This foot holds the upright plate of a coil winder's head square to a steel deck, 6.35 mm thick, which rises 8° to the rear, in a dry workshop; 200 are needed a year. Measured from the plate's right face and the deck's top, the plate extends 19.05 mm to the left, its 84 mm long foot edge stands 6 mm up, the deck's opening for a belt begins 28.8 mm to the left, and an arm swings 44 mm to the right, down to a height of 25 mm; a motor bracket of 4.76 mm sheet under the deck shares the joint, and a sensor's conduit needs a fixing at the rear, 25 mm right and 27 mm up. The head must return to its exact place after removal, and the machine may hang from an eye on the plate's top, 72 mm ahead of the foot edge's front end and 260 mm above the deck, which is 55 kg × 9.81 = 540 N upward.

Squareness decides the form: a ledge for the plate's edge and a wall for its face, milled from S235 flat bar in one set-up. The ledge is 6 mm thick. The wall is 33 mm thick, 66 long and reaches 52 above the deck, enough for three M8 threads 17 deep toward the plate. Two of these lie at a height of 38, above the two M8 threads that enter from below through bracket and deck.

To the right the sole runs on to 49 mm from the plate, only 6 high, so it passes under the arm. Two M6 screws there widen the stand against sideways tipping.

When the machine hangs, the foot tips about its rear edge. The deck's slope brings the eye further forward, to 138 × cos 8° + 260 × sin 8° = 173 mm ahead of that edge. The front M8 alone would carry 540 × 173/54 = 1,730 N, or 47 N/mm² on 36.6 mm². A 5 mm dowel hole and a slot bring the head back to its place; the slot lets the dowels' distance scatter. An M4 thread at the rear takes the conduit's clip.

The part in FreeCAD (millimetres):

```python
"""Pedestal. z = 0 is the deck's top and y runs to the rear; the plate's right face lies at x = -73, and its foot edge begins at y = 346."""

import math
import FreeCAD as App
import Part
from FreeCAD import Vector


def polar(length, angle, start=(0, 0)):
    return (start[0] + length * math.cos(math.radians(angle)), start[1] + length * math.sin(math.radians(angle)))


def heading(start, end):
    return math.degrees(math.atan2(end[1] - start[1], end[0] - start[0]))


def span(size, middle=0):
    return (middle - size / 2, middle + size / 2)


def grid(xs, ys):
    return [(x, y) for y in ys for x in xs]


FLAT_19 = 19.05
PLAY = 0.04
CLEAR = {3: 3.4, 4: 4.5, 5: 5.5, 6: 6.6, 8: 9, 10: 11}
PITCH = {3: 0.5, 4: 0.7, 5: 0.8, 6: 1, 8: 1.25, 10: 1.5}
CORE_HOLE = {3: 2.5, 4: 3.3, 5: 4.2, 6: 5, 8: 6.8, 10: 8.5}
POINT = 0.3  # height of a drill's point, in diameters
PLATE_R, PLATE_T = -73, FLAT_19
PLATE_L = PLATE_R - PLATE_T
PEDESTAL_X, PEDESTAL_Y, PEDESTAL_SOLE, PEDESTAL_FACE, PEDESTAL_H = (PLATE_L, -24), (346, 412), 6, -40, 52
PEDESTAL_SCREWS, PEDESTAL_BOLTS = grid((-31.5,), (354, 404)), grid((-57,), (358, 400))  # x, y
PEDESTAL_BEVEL = 3
PEDESTAL_DOWEL, PEDESTAL_DOWEL_IN, PEDESTAL_DOWELS = (5, 12), 7, [(-67, 352), (-46, 406)]
PLATE_BOLTS = [(358, 38), (379, 20), (400, 38)]  # y, z
CLIP_TAP = 7
PEDESTAL_CLIP = (-48, 27)  # x, z

UP = Vector(0, 0, 1)


def blind_finish(d, pilot, run_out, depth, spots, direction, lead=0.2):
    tools = []
    for spot in spots:
        tools += [
            Part.makeCone(d / 2 + lead, d / 2, lead, spot, direction),
            Part.makeCylinder(d / 2, depth, spot, direction),
            Part.makeCylinder(pilot / 2, depth + run_out, spot, direction),
            Part.makeCone(pilot / 2, 0, POINT * pilot, spot + direction * (depth + run_out), direction),
        ]
    return tools


def blind_tap(d, depth, spots, direction=UP, pitches=2):
    """The core hole runs that many pitches past the tap."""
    return blind_finish(d, CORE_HOLE[d], pitches * PITCH[d], depth, spots, direction)


def blind_ream(d, depth, spots, direction=UP):
    """The drill runs on past the reamer."""
    return blind_finish(d, round(d - 0.2, 1), 0.6, depth, spots, direction)


def block(xs, ys, zs):
    return Part.makeBox(xs[1] - xs[0], ys[1] - ys[0], zs[1] - zs[0], Vector(xs[0], ys[0], zs[0]))


def strap(width, a, b):
    """A bar with round ends through the points."""
    r, angle = width / 2, heading(a, b)
    a_right, a_end, a_left = [Vector(*polar(r, angle + turn, a)) for turn in (-90, 180, 90)]
    b_right, b_end, b_left = [Vector(*polar(r, angle + turn, b)) for turn in (-90, 0, 90)]
    return Part.Face(Part.Wire([
        Part.LineSegment(a_right, b_right).toShape(),
        Part.Arc(b_right, b_end, b_left).toShape(),
        Part.LineSegment(b_left, a_left).toShape(),
        Part.Arc(a_left, a_end, a_right).toShape(),
    ]))


def dowel_slot(width, first, second):
    """For the second of two dowels: it points at the first, so that their distance may scatter."""
    return strap(width, *[polar(reach, heading(first, second), second) for reach in span(1)])


def make_pedestal():
    sole = block(PEDESTAL_X, PEDESTAL_Y, (0, PEDESTAL_SOLE))
    sole = sole.makeFillet(1, [e for e in sole.Edges if e.BoundBox.ZLength > PEDESTAL_SOLE / 2])
    pedestal = sole.fuse(block((PLATE_R, PEDESTAL_FACE), PEDESTAL_Y, (PEDESTAL_SOLE, PEDESTAL_H))).removeSplitter()
    bevelled = [
        e for e in pedestal.Edges
        if abs(e.CenterOfMass.x - PEDESTAL_FACE) < 0.01 and abs(e.CenterOfMass.z - PEDESTAL_H) < 0.01
    ]
    pedestal = pedestal.makeChamfer(PEDESTAL_BEVEL, bevelled)

    holes = [Part.makeCylinder(CLEAR[6] / 2, PEDESTAL_SOLE, Vector(x, y, 0)) for x, y in PEDESTAL_SCREWS]
    holes += blind_tap(8, 17, [Vector(x, y, 0) for x, y in PEDESTAL_BOLTS])
    holes += blind_ream(PEDESTAL_DOWEL[0], PEDESTAL_DOWEL_IN, [Vector(*PEDESTAL_DOWELS[0], 0)])
    holes.append(dowel_slot(PEDESTAL_DOWEL[0] + PLAY, *PEDESTAL_DOWELS).extrude(UP * PEDESTAL_DOWEL_IN))
    holes += blind_tap(8, 17, [Vector(PLATE_R, y, z) for y, z in PLATE_BOLTS], Vector(1, 0, 0))
    clip = Vector(PEDESTAL_CLIP[0], PEDESTAL_Y[1], PEDESTAL_CLIP[1])
    holes += blind_tap(4, CLIP_TAP, [clip], Vector(0, -1, 0))
    for hole in holes:
        pedestal = pedestal.cut(hole)
    return pedestal.removeSplitter()


result = make_pedestal()
Part.show(result)
```
